This part holds the laser cutter's focusing lens and nozzle on one axis, and leads air between them. It comes out for cleaning.

Heights are from the underside of the block that carries it:
- Block: 26 mm bore, 22 mm high, with an M3 set screw at +7.
- Lens: 20 mm across, 2 mm thick at the rim, flat face down at +14. It needs a 16 mm clear opening. An O-ring squeezed to 1.2 mm lies on its rim, under an M22 x 1 ring 3.5 mm high.
- Nozzle: M12 x 1 spigot, 4.5 mm long, its shoulder at -14.
- Air elbow: M5 thread 4 mm long, axis at -7, seating 13 mm from the centre.

A mirror mount hangs down to +26.9, and below the block there is 18 mm of free radius. With the nozzle blocked, air reaches 1.5 bar. Stray laser light may strike the inside. 15,000 a year.

The lens must sit square and central over the nozzle. A turned part does this best: shank, lens seat and ring thread are cut in one chucking. I use 6061, anodised black so that stray light isn't thrown about.

The shank is 25.96 mm, a close sliding fit in the 26 mm bore. Below it a 28 mm collar stops against the block, so the lens returns to the same height after cleaning. The set screw holds the barrel there.

Inside, a 16 mm bore leaves a ledge under the lens, which lies in a 20.2 mm seat. The M22 thread above leaves a 2 mm wall. At 1.5 bar the air lifts the lens with 0.15 x 314 mm² = 47 N, which this fine thread holds easily.

The ring must stop on the step below its thread, and a turning tool can't finish a thread right down to a step. The ring would stop about 1 mm high, and the 1.5 mm O-ring, which needs 0.3 mm of squeeze, would leave the lens loose. So the thread ends in a run-out groove 22.4 mm across and 1.5 mm wide just above that step. This leaves 1.8 mm of wall, and 2 mm of the ring in the thread, still ample for 47 N.

A 9.5 mm flat in the collar seats the elbow, and leaves 5 mm of wall for its M5 thread. The port opens just above the 4.5 mm floor that takes the nozzle.

CAD program (FreeCAD, mm):

```python
"""Lens barrel. The underside of the block that carries it, from which the brief counts heights, is at z = 138."""

import FreeCAD as App
import Part
from FreeCAD import Vector

LENS_D, LENS_Z, BARREL_D, BARREL_Z0, BARREL_Z1, AIR_Z = 20, 152, 26, 124, 161, 131
LENS_T = 2
SEAL_ROOM = 1.2
LENS_RING_Z = LENS_Z + LENS_T + SEAL_ROOM
RING_THREAD = 22
RING_RELIEF = (22.4, 1.5)  # the ring thread's run-out groove: diameter and width
NOZZLE_THREAD, NOZZLE_Z1 = 12, BARREL_Z0 + 4.5  # M12 x 1
LENS_BLOCK_Z0 = 138
X = Vector(1, 0, 0)


def turned(points):
    """A profile of (r, z), revolved about the z axis."""
    corners = [Vector(r, 0, z) for r, z in points]
    face = Part.Face(Part.makePolygon(corners + corners[:1]))
    return face.revolve(Vector(0, 0, 0), Vector(0, 0, 1), 360)


BARREL_R, BARREL_BORE, AIR_FLAT = BARREL_D / 2 - 0.02, 16, 9.5
BARREL_SHANK = [(BARREL_R - 0.5, BARREL_Z1), (BARREL_R, BARREL_Z1 - 0.5), (BARREL_R, LENS_BLOCK_Z0), (BARREL_R + 1, LENS_BLOCK_Z0), (BARREL_R + 1, BARREL_Z0 + 2)]
BARREL_NOSE = (BARREL_R - 1, BARREL_Z0)
BARREL_SEATS = [(RING_THREAD / 2, BARREL_Z1), (RING_THREAD / 2, LENS_RING_Z + RING_RELIEF[1]), (RING_RELIEF[0] / 2, LENS_RING_Z + RING_RELIEF[1]), (RING_RELIEF[0] / 2, LENS_RING_Z),
                (LENS_D / 2 + 0.1, LENS_RING_Z), (LENS_D / 2 + 0.1, LENS_Z), (BARREL_BORE / 2, LENS_Z)]

barrel = turned(BARREL_SEATS[::-1] + BARREL_SHANK + [BARREL_NOSE, (NOZZLE_THREAD / 2, BARREL_Z0), (NOZZLE_THREAD / 2, NOZZLE_Z1), (BARREL_BORE / 2, NOZZLE_Z1)])
barrel = barrel.cut(Part.makeCylinder(5 / 2, 8, Vector(7, 0, AIR_Z), X))  # M5 air port
barrel = barrel.cut(Part.makeCylinder(AIR_FLAT / 2, 2, Vector(BARREL_R, 0, AIR_Z), X))

result = barrel
Part.show(result)
```
